At the top of a telescopic ladder, one part closes each stile and holds the end of the top rung. All heights are from the rung's underside.

1. The stile is a 32 mm tube with a wall of at least 1.2 mm. Its top edge is at 24 mm. On the side away from the rung it has a 5 mm hole at 14.4 mm.
2. The rung ends 25 mm from the tube's axis. Its inside is 35.2 mm wide, from 1.4 to 25.1 mm high. The 1.9 mm tread has a 5 mm hole 16 mm from the end.
3. A climber puts up to 1,210 N on one end of the rung, and this must reach the tube.
4. With the ladder closed, the part comes to rest on a collar whose flat top is 3.5 mm below the rung's underside. Round the tube, a rim on the collar stands 1.5 mm higher, out to 19.3 mm from the tube's axis.
5. Rain and dirt must stay out of the tube.
6. The part leans on walls, and is gripped by hand.

Quantity: 100,000 a year.

One moulding in PA6-GF30 does all this. Weight comes in through a tenon 44 mm long inside the rung, and leaves through a ring under the roof that sits on the tube's edge. On at least 116 mm² of edge, 1,210 N is about 10 MPa on average. The side toward the rung takes more, but even if a quarter of the edge carried it all, that would be about 42 MPa, and moist PA6-GF30 stands some 100 MPa.

The cap is 49 mm across and 31 mm high. A solid body of that size would sink and cool slowly, so a 3.2 mm shell is joined to the tube by 2 mm ribs. The bore tapers and is snug only at the top edge. The closed roof keeps out rain, and flutes about 1 mm deep give the hand a hold.

Two blind rivets fix it: one through the tread into the tenon, one into the tube from the outer side. The second sits in an 11 mm wide recess, open at the top and side, so its head doesn't stand out. Two pads under the neck reach down 3.5 mm to the collar below.

The model, in CadQuery:

```python
"""Top cap. A fluted cap, riveted to the smallest tube from the outer side."""

import math

import cadquery as cq

STACK_PITCH = 30.5
TOP = 7
DRAFT = 0.75
LEAN = math.tan(math.radians(DRAFT))
TUBE_D = [60, 56, 52, 48, 44, 40, 36, 32]
TUBE_WALL = 1.2
SEAT_Z = 24  # a tube's top edge above its rung's underside
RUNG_W = 38
RUNG_H = 27
RUNG_WALL = 1.4
GROOVE_DEPTH = 0.5
RIVET_HOLE = 5
GRIP = 4.6
RIVET_SEAT = GRIP - TUBE_WALL - 0.3  # from a tube's face to the head
TREAD_RIVET = 16  # from the rung's end
NECK = 9
BLEND_R = 6
EDGE_R = 1
PAD_H = STACK_PITCH - RUNG_H
TENON_L, TENON_PLAY, TENON_END = 44, 0.15, 3  # the end that goes into the rung
RUNG_ROOF = RUNG_H - GROOVE_DEPTH - RUNG_WALL
TENON_Z, TENON_TOP = RUNG_WALL + 0.1, RUNG_ROOF - 0.1
NECK_WALL = 3
POCKET_W = RUNG_W - 2 * GRIP + 0.4
PEG_Z = 14.4
CAP_D, CAP_H, CAP_EDGE_R, FLUTES, FLUTE_PITCH, FLUTE_DEPTH = 49, 31, 2, 23, 12, 1.1
CAP_WALL, CAP_RIB, CAP_RECESS = 3.2, 2, 11
FROM_X = (False, True)


def neck_x(level):
    """From the stile's axis to the rung's end."""
    return TUBE_D[level] / 2 + NECK


def collar(level, outer_r, height, edge_r, sleeve_wall=NECK_WALL, pads=True, tenon_z=TENON_Z, tenon_top=TENON_TOP):
    """A round body, its neck, and the tenon, open below, that goes into the rung."""
    neck, sleeve = neck_x(level), TUBE_D[level] / 2 + sleeve_wall
    side = RUNG_W / 2

    # The blends between the round body and the neck
    blend_x = math.sqrt((outer_r + BLEND_R) ** 2 - (side + BLEND_R) ** 2)
    share = outer_r / (outer_r + BLEND_R)
    round_x, round_y = share * blend_x, share * (side + BLEND_R)
    body = (
        cq.Workplane("XY")
        .moveTo(neck, -side)
        .lineTo(neck, side)
        .lineTo(blend_x, side)
        .tangentArcPoint((round_x, round_y), relative=False)
        .threePointArc((-outer_r, 0), (round_x, -round_y))
        .tangentArcPoint((blend_x, -side), relative=False)
        .close()
        .extrude(height, taper=DRAFT)
    )
    for rim, radius in ((">Z", edge_r), ("<Z", EDGE_R)):
        body = body.edges(rim).filter(lambda e: e.Center().x < neck - 0.5).fillet(radius)

    tenon = (
        cq.Workplane("XY", origin=(neck - 1, 0, tenon_z))
        .rect(TENON_L + 1, RUNG_W - 2 * (RUNG_WALL + TENON_PLAY), centered=FROM_X)
        .extrude(tenon_top - tenon_z, taper=DRAFT)
    )
    core = cq.Workplane("XY").circle(sleeve).extrude(height, taper=-DRAFT)
    tenon_pocket = (
        cq.Workplane("XY")
        .rect(neck + TENON_L - TENON_END, POCKET_W, centered=FROM_X)
        .extrude(RUNG_H - GRIP, taper=DRAFT)
        .cut(core)
    )
    neck_pocket = (
        cq.Workplane("XY")
        .rect(neck - NECK_WALL, RUNG_W - 2 * NECK_WALL, centered=FROM_X)
        .extrude(height - NECK_WALL, taper=DRAFT)
        .cut(core)
    )
    body = body.union(tenon).cut(tenon_pocket).cut(neck_pocket)

    if pads:  # they land on the collar below, and keep the rungs apart
        pad_y = side - EDGE_R - 0.1
        wall_y = side - NECK_WALL + 0.1
        pocket_y = POCKET_W / 2 + 0.1
        rail_y, foot_y = (pad_y + wall_y) / 2, (pad_y + pocket_y) / 2
        foot_x = neck - NECK_WALL + 0.1
        rails = (
            cq.Workplane("XY")
            .pushPoints([(0, rail_y), (0, -rail_y)])
            .rect(neck - 0.3, pad_y - wall_y, centered=FROM_X)
            .extrude(-PAD_H, taper=DRAFT)
        )
        feet = (
            cq.Workplane("XY")
            .pushPoints([(foot_x, foot_y), (foot_x, -foot_y)])
            .rect(neck - 0.3 - foot_x, pad_y - pocket_y, centered=FROM_X)
            .extrude(-PAD_H, taper=DRAFT)
        )
        inside = cq.Workplane("XY").circle(outer_r - EDGE_R).extrude(-PAD_H, taper=-DRAFT)
        body = body.union(rails.union(feet).cut(inside))
    return body


r, outer, ceiling = TUBE_D[TOP] / 2, CAP_D / 2, CAP_H - CAP_WALL
cap = collar(TOP, outer, CAP_H, CAP_EDGE_R)

# Flutes, deepest at the top
flutes = (
    cq.Workplane("XY", origin=(0, 0, CAP_H))
    .polarArray(outer + 0.2, 180 - FLUTE_PITCH * (FLUTES - 1) / 2, FLUTE_PITCH, FLUTES, fill=False)
    .polygon(4, 2 * (FLUTE_DEPTH + CAP_H * LEAN * math.sqrt(2)))
    .extrude(-CAP_H, taper=DRAFT)
)
cap = cap.cut(flutes)

# Ribs that hold the tube, the ring that it seats on, and the rivet's recess
bore = (
    cq.Sketch()
    .circle(outer - CAP_WALL)
    .parray(outer, 0, 360, 6)
    .rect(outer, CAP_RIB, mode="s")
    .reset()
    .push([(-outer, 0)])
    .rect(outer, CAP_RECESS + 2 * CAP_RIB, mode="s")
    .reset()
    .push([((r + outer) / 2, 0)])
    .rect(outer, CAP_D, mode="s")
    .reset()
    .circle(r + SEAT_Z * LEAN + 0.02)
    .clean()
)
cap = cap.cut(cq.Workplane("XY").placeSketch(bore).extrude(ceiling, taper=DRAFT))

seat = cq.Workplane("XY", origin=(0, 0, ceiling))
ring = (
    seat.circle(r + 1)
    .extrude(SEAT_Z - ceiling, taper=DRAFT)
    .cut(
        cq.Workplane("XY", origin=(0, 0, ceiling))
        .circle(r - CAP_RIB)
        .extrude(SEAT_Z - ceiling, taper=-DRAFT)
    )
)
cap = cap.union(ring)

recess = (
    cq.Workplane("XY", origin=(0.3 - r - RIVET_SEAT - CAP_RECESS, 0, CAP_H))
    .rect(CAP_RECESS, CAP_RECESS, centered=FROM_X)
    .extrude(-ceiling, taper=DRAFT)
)
peg_hole = cq.Workplane("YZ", origin=(0, 0, PEG_Z)).circle(RIVET_HOLE / 2).extrude(-outer)
tread_hole = (
    cq.Workplane("XY", origin=(neck_x(TOP) + TREAD_RIVET, 0, RUNG_H))
    .circle(RIVET_HOLE / 2)
    .extrude(-RUNG_H)
)
cap = cap.cut(recess).cut(peg_hole).cut(tread_hole)

result = cap
```
